Under the cover of an oil-filled transformer, the neutral's copper stem ends in a flat copper bar. The stem's nut draws this bar up toward the earthed cover with about 7 kN. Design the insulator that stands between bar and cover and takes that force.

Heights are below the cover's underside. The stem is 20 across and passes through a 45 hole. Round it, an outer insulator's spigot, 43 across with a 22 bore, comes down to 14; nothing may press on it. Pressboard washers 2 thick go above and below your part. The upper one is 44 inside and 66 outside, the lower one 37 outside. The bar's top face is at 36 and is 40 wide. To one side the bar runs on, and 55 from the axis an M12 bolt joins it to a lead: its washer, 29 across, and its nut lie on the top face, and the bolt's end comes up to 19. The tank's wall is 80 from the axis.

The insulation class is 1 kV, in oil at up to 100 °C, for decades without attention. We build 500 transformers a year with one each.

The part has to insulate and carry 7 kN without creeping, in hot oil. Porcelain does both. As a round cup it is turned in the green, glazed and fired.

With a washer at each end, 32 of height is left. The cup is 70 across, so the surface path from the bar leads out under the base and up the wall before it reaches the cover. The wall stands 5.5 clear of the bolt's washer. The recess is 46 wide and 16 deep. It clears the spigot by 4 below, so fired parts that differ a little still can't meet there, and the force goes through the cup's wall alone. Centred, it clears the spigot by 1.5 all round. But the cup can lie 1 to one side on the stem, and the stem 1 in the spigot, 2 together, and then they touch: stem and cup must be centred before the nut is drawn up.

The force enters near the bore and leaves at the rim, which bends the base. Porcelain is weak in tension, so the base is 16 thick and the wall 12. The bore is 22, 1 a side on the stem. On the lower washer the pressure is 7 kN / 695 mm² = 10 MPa.

The lower outer edge is rounded by 10, the rim's outer edge and the recess's corner by 2.

The model, in OpenSCAD:

```openscad
// Neutral inner porcelain, the way up it is built in. z = 0 is its underside, 34 below the cover's underside.
// Names in capitals that end in _Z are heights above the ground.

$fn = 180;

SEAT_SEAL_GAP = 4;
GLAZE_R = 2;
PORCELAIN_PLAY = 1;  // on each side of the stem; the recess is this much wider than the cover's hole
CUSHION_T = 2;  // between porcelain and metal
BASE_H = 80;
PAN_H = 155;
COLLAR_H = 55;
RIM_T = 8;
FIN_H = 700;
SEAM_ROOM = 5;  // above and below the tank's cooling fins
POST_Z = BASE_H + PAN_H;
POST_H = FIN_H + 2 * SEAM_ROOM;
COLLAR_Z = POST_Z + POST_H;
RIM_Z = COLLAR_Z + COLLAR_H;
GASKET_Z = RIM_Z + RIM_T;
COVER_T = 6;
STOP_T = 6;
UNDER_Z = GASKET_Z + STOP_T;
COVER_Z = UNDER_Z + COVER_T;
SEAT_Z = COVER_Z + SEAT_SEAL_GAP;
SPIGOT_L = 24;
SPIGOT_GAP = 4;
INNER_H = 32;
INNER_R = 10;
INNER_Z = UNDER_Z - CUSHION_T - INNER_H;
N_HOLE = 45;
N_STEM = 20;
N_INNER_D = 70;

hole = N_HOLE;
stem = N_STEM;
outside = N_INNER_D;

bore = stem / 2 + PORCELAIN_PLAY;
room = (hole + PORCELAIN_PLAY) / 2;
floor_z = SEAT_Z - SPIGOT_L - SPIGOT_GAP - INNER_Z;

// Points of a quarter arc about (u, v), from angle a to angle b.
function arc(u, v, r, a, b, steps = 24) =
    [for (i = [0 : steps])
        let (t = a + (b - a) * i / steps)
        [u + r * cos(t), v + r * sin(t)]];

// A round piece from its half section (r, z).
module turned(points) {
    rotate_extrude() polygon(points);
}

turned(concat(
    [[bore, 0]],
    arc(outside / 2 - INNER_R, INNER_R, INNER_R, -90, 0),
    arc(outside / 2 - GLAZE_R, INNER_H - GLAZE_R, GLAZE_R, 0, 90),
    [[room, INNER_H]],
    arc(room - GLAZE_R, floor_z + GLAZE_R, GLAZE_R, 0, -90),
    [[bore, floor_z]]
));
```
